Four of these vertical screws push a clamp plate down onto a floating plate, driven by small gears above. Datum: the underside of the thrust bearing, z = 0, on the spindle's axis.

- Thrust bearing: 5 mm bore, z = 0 to 4. It takes 80 N upward from the spindle.
- Plain bush: 5 mm bore, z = 4 to 9.
- Pinion: 5 mm thick, seated at z = 9.1. Its bore is a 4 mm circle with two flats 3.2 mm apart.
- A nut with 4 mm of M4 thread clamps the pinion with 1 N·m. The spindle must be held meanwhile, from beside it and below the bearing.
- Clamp plate: M4 thread, 4 mm thick, top at z = −1.5 when open. It must drop 0.77 mm in 396°.
- The floating plate's surface lies at z = −7, and a fixed wall stands 5.5 mm from the axis.
- Greased. 240 a year.

A drop of 0.77 mm in 1.1 turns is a pitch of 0.7 mm, the standard M4 thread, so the lower end is a plain M4 screw. It ends at z = −6.2, clear of the floating plate.

The spindle is turned from stainless 303 bar, with flats and hexagon milled afterwards. A collar 1.3 mm thick passes the 80 N to the thrust bearing. It is a hexagon 8 mm across the flats, so a thin spanner can hold it, and its 4.6 mm corner radius clears the wall.

The journal is 4.95 mm. Above it a 4 mm stud has two flats 3.17 mm apart that drive the pinion and leave a shoulder to clamp against. The weakest place is the 3 mm undercut below the upper thread: 1 N·m gives roughly 1,250 N of preload with a nut factor of 0.2, and on 7.1 mm² that is 177 MPa. About half of the torque also twists the undercut, at 94 MPa, and together they make 241 MPa. Annealed 303 can yield at that, so the bar must be ordered cold-drawn, with a yield strength of at least 350 MPa. The undercut lies inside the pinion, so the nut meets thread along its whole height. The flats run on up through that thread and leave about two thirds of it.

CAD program (CadQuery, mm):

```python
"""Spindle. M4 lead screw below the collar; journal and M4 stud above it. A spanner holds the collar while the cap nut takes 1 N m."""

import math

import cadquery as cq

PILOT_PLAY = 0.03
RUN_PLAY = 0.05
LEAD_IN = 0.5
HOUSING_H = 93
PLATE_T = 5
BLOCK_TOP = 148
PEDESTAL_H = 17
RACE_T = 3
THRUST_T = 1
BALL_D = 5
MIDDLE_T = 8
PINION_GAP = 0.1
SPINDLE_D, SPINDLE_COLLAR_D, SPINDLE_COLLAR_AF, SPINDLE_COLLAR_T, SPINDLE_SCREW_L = 5, 9.2, 8, 1.3, 4.9
STUD_AF, PINION_SEAT_L, SPINDLE_STUD_L, UNDERCUT_D, UNDERCUT_W = 3.2, 3.8, 5.2, 3, 1.1
CLAMP_T = 4
CLAMP_GAP = 0.25
BACK_OFF = 0.2
PAD_T = 1.25
FOOT_Z = HOUSING_H + PLATE_T
RACE_Z = FOOT_Z + PEDESTAL_H
SLIDE_Z = RACE_Z + RACE_T
MIDDLE_Z = SLIDE_Z + BALL_D + THRUST_T
BLOCK_Z = MIDDLE_Z + MIDDLE_T
CLAMP_Z = BLOCK_Z + CLAMP_GAP + PAD_T
SPINDLE_Z = CLAMP_Z + CLAMP_T + BACK_OFF + SPINDLE_COLLAR_T
PINION_Z = BLOCK_TOP + PINION_GAP
JOURNAL_L = PINION_Z - SPINDLE_Z


def section(points):
    """A half section in (radius, z), to revolve about Z."""
    return cq.Workplane("XZ").polyline(points).close()


def spindle_section():
    journal, collar, neck, c = (SPINDLE_D - RUN_PLAY) / 2, SPINDLE_COLLAR_D / 2, UNDERCUT_D / 2, LEAD_IN
    tip, seat_top = -SPINDLE_COLLAR_T - SPINDLE_SCREW_L, JOURNAL_L + PINION_SEAT_L
    top = seat_top + SPINDLE_STUD_L
    return [(0, tip), (2 - c, tip), (2, tip + c), (2, -SPINDLE_COLLAR_T - UNDERCUT_W), (neck, -SPINDLE_COLLAR_T - UNDERCUT_W),
            (neck, -SPINDLE_COLLAR_T), (collar, -SPINDLE_COLLAR_T), (collar, 0), (journal, 0), (journal, JOURNAL_L), (2, JOURNAL_L),
            (2, seat_top), (neck, seat_top), (neck, seat_top + UNDERCUT_W), (2, seat_top + UNDERCUT_W),
            (2, top - c), (2 - c, top), (0, top)]


spindle = section(spindle_section()).revolve(360, (0, 0, 0), (0, 1, 0))

collar_waste = (
    cq.Workplane("XY")
    .circle(SPINDLE_COLLAR_D)
    .polygon(6, SPINDLE_COLLAR_AF / math.cos(math.pi / 6))
    .extrude(-SPINDLE_COLLAR_T)
)

# Two flats drive the pinion, and leave it 8 mm2 of shoulder.
flat_y = (STUD_AF - PILOT_PLAY + SPINDLE_D) / 2
flats = (
    cq.Workplane("XY", origin=(0, 0, JOURNAL_L))
    .pushPoints([(0, -flat_y), (0, flat_y)])
    .rect(2 * SPINDLE_D, SPINDLE_D)
    .extrude(PINION_SEAT_L + SPINDLE_STUD_L)
)

result = spindle.cut(collar_waste).cut(flats)
```
